- Output member of a 4:1 planetary stage in a wheel drive; 1,000 a year.
- Datum: the end of the pinion shaft's thread; distances run towards the motor, in mm.
- Pinion shaft: neck 13 from 0 to 7.3, then a 29-tooth spline, module 0.5, to 11.8. The carrier must float on it, yet stay on.
- Three planets, 19 over the teeth and 9.8 wide, centred at 17.8 on an 18 radius. Each has a 6 × 18 pin and two 12 × 0.5 washers.
- Sun: 19 over the teeth, from 12.6 to 23.6, on the end of a 22 shaft that comes from the motor side. From 24.7 the shaft widens, to 25 at 27.9.
- Fixed round it: ring teeth, 53.1 inside; a housing with a 49 bore up to 6.3, and across its end, from 3.3, a slot 6.35 wide and 8.15 off the axis, through which a pin can be driven; a seal at 27.
- Torque 9.6 N m, peak 28.8; 750 rpm, in grease.

Each planet pin carries 28.8 / (3 × 0.018) = 533 N at the peak, so I hold it at both ends. The carrier is one piece of pre-hardened 42CrMo4, with walls of 4 and 3 mm either side of the planets. The pin holes are reamed through both in line.

It is turned to 50 mm, which clears the ring teeth by 1.5 mm. Three milled windows, 11 by 26 mm, take the planets with their washers from the side. The metal left between them ties the walls together. A 25 mm mouth lets the sun and its shaft in.

The spline is broached through a 24 mm hub. Only 4.5 mm of it engages, which lets the carrier tilt and centre itself among the planets. A cross-hole takes a 3 mm spring pin beside the shaft's neck; the pin catches behind the spline and keeps the carrier on.

CAD program (CadQuery, mm):

```python
"""Planet carrier. z runs towards the motor; the brief's datum, the end of the pinion shaft's thread, is at z = 91.7 (SHANK_END)."""

import math
import cadquery as cq

EDGE = 0.3
LEAD = 0.6
DOWEL_SEAT = 5.98
PRESSURE = 20
SHANK_END = 91.7
SPLINE_TEETH, SPLINE_FROM, SPLINE_TO, SPLINE_NECK_D, SPLINE_PLAY = 29, 99, 103.5, 13, 0.02
MODULE = 0.5
SPLINE_D = MODULE * (SPLINE_TEETH + 2)
SUN_TEETH, PLANET_TEETH, PLANETS = 36, 36, 3
ORBIT = MODULE * (SUN_TEETH + PLANET_TEETH) / 2
CARRIER_D, CARRIER_FROM, CARRIER_TO, CARRIER_HUB_D, CARRIER_MOUTH_D = 50, 100, 118, 24, 25
WINDOW_FROM, WINDOW_TO, WINDOW_W, WINDOW_R = 104, 115, 26, 3.3
SPLINE_TIP_D = MODULE * (SPLINE_TEETH - 2) + 0.1
PIN_D = 3
PIN_PLAY = 0.1
CARRIER_OUT = [
    (CARRIER_HUB_D / 2 - EDGE, SHANK_END),
    (CARRIER_HUB_D / 2, SHANK_END + EDGE),
    (CARRIER_HUB_D / 2, CARRIER_FROM),
    (CARRIER_D / 2 - EDGE, CARRIER_FROM),
    (CARRIER_D / 2, CARRIER_FROM + EDGE),
    (CARRIER_D / 2, CARRIER_TO - EDGE),
    (CARRIER_D / 2 - EDGE, CARRIER_TO),
]
CARRIER_IN = [
    (SPLINE_TIP_D / 2 + EDGE, SHANK_END),
    (SPLINE_TIP_D / 2, SHANK_END + EDGE),
    (SPLINE_TIP_D / 2, SPLINE_TO),
    (CARRIER_MOUTH_D / 2, SPLINE_TO),
    (CARRIER_MOUTH_D / 2, CARRIER_TO - LEAD),
    (CARRIER_MOUTH_D / 2 + LEAD, CARRIER_TO),
]


def polar(r, angle):
    return r * math.cos(math.radians(angle)), r * math.sin(math.radians(angle))


def spur_gap(teeth, inner, outer, play):
    """Three (radius, angle from the gap's middle) on an involute flank; play widens the gap."""
    pitch, alpha = MODULE * teeth / 2, math.radians(PRESSURE)

    def involute(r):
        a = math.acos(min(pitch * math.cos(alpha) / r, 1))
        return math.tan(a) - a

    return [
        (r, math.degrees((math.pi * MODULE / 2 + play) / 2 / pitch + involute(r) - involute(pitch)))
        for r in (inner, (inner + outer) / 2, outer)
    ]


def spur_sketch(teeth, root_d, tip_d, play, z):
    """An involute wheel with a tooth on x."""
    flank, step = spur_gap(teeth, root_d / 2, tip_d / 2, play), 360 / teeth
    wheel = cq.Workplane("XY", origin=(0, 0, z))
    for k in range(teeth):
        falling, rising = ([polar(r, (k + 0.5) * step + side * a) for r, a in flank] for side in (-1, 1))
        wheel = wheel.lineTo(*falling[2]) if k else wheel.moveTo(*falling[2])
        wheel = (
            wheel.threePointArc(falling[1], falling[0])
            .lineTo(*rising[0])
            .threePointArc(rising[1], rising[2])
        )
    return wheel.close()


CARRIER_PIN = ((SPLINE_NECK_D + PIN_D) / 2 + 1.5 * PIN_PLAY, 0, SPLINE_FROM - PIN_D / 2 - PIN_PLAY)
SPLINE_CUT = (SPLINE_TEETH, SPLINE_TIP_D - 0.2, SPLINE_D + 0.2, -SPLINE_PLAY)

carrier = (
    cq.Workplane("XZ")
    .polyline(CARRIER_OUT + CARRIER_IN[::-1])
    .close()
    .revolve(360, (0, 0), (0, 1))
)
carrier = carrier.cut(spur_sketch(*SPLINE_CUT, SHANK_END).extrude(SPLINE_TO - SHANK_END))

window = (
    cq.Workplane("YZ", origin=(0, 0, (WINDOW_FROM + WINDOW_TO) / 2))
    .rect(WINDOW_W, WINDOW_TO - WINDOW_FROM)
    .extrude(CARRIER_D)
    .edges("|X")
    .fillet(WINDOW_R)
)
for k in range(PLANETS):
    carrier = carrier.cut(window.rotate((0, 0, 0), (0, 0, 1), 360 * k / PLANETS))

carrier = (
    carrier.copyWorkplane(cq.Workplane("XY", origin=(0, 0, CARRIER_TO)))
    .polarArray(ORBIT, 0, 360, PLANETS)
    .hole(DOWEL_SEAT)
)
carrier = carrier.cut(
    cq.Workplane("XZ", origin=CARRIER_PIN).circle(PIN_D / 2).extrude(CARRIER_D, both=True)
)

result = carrier
```
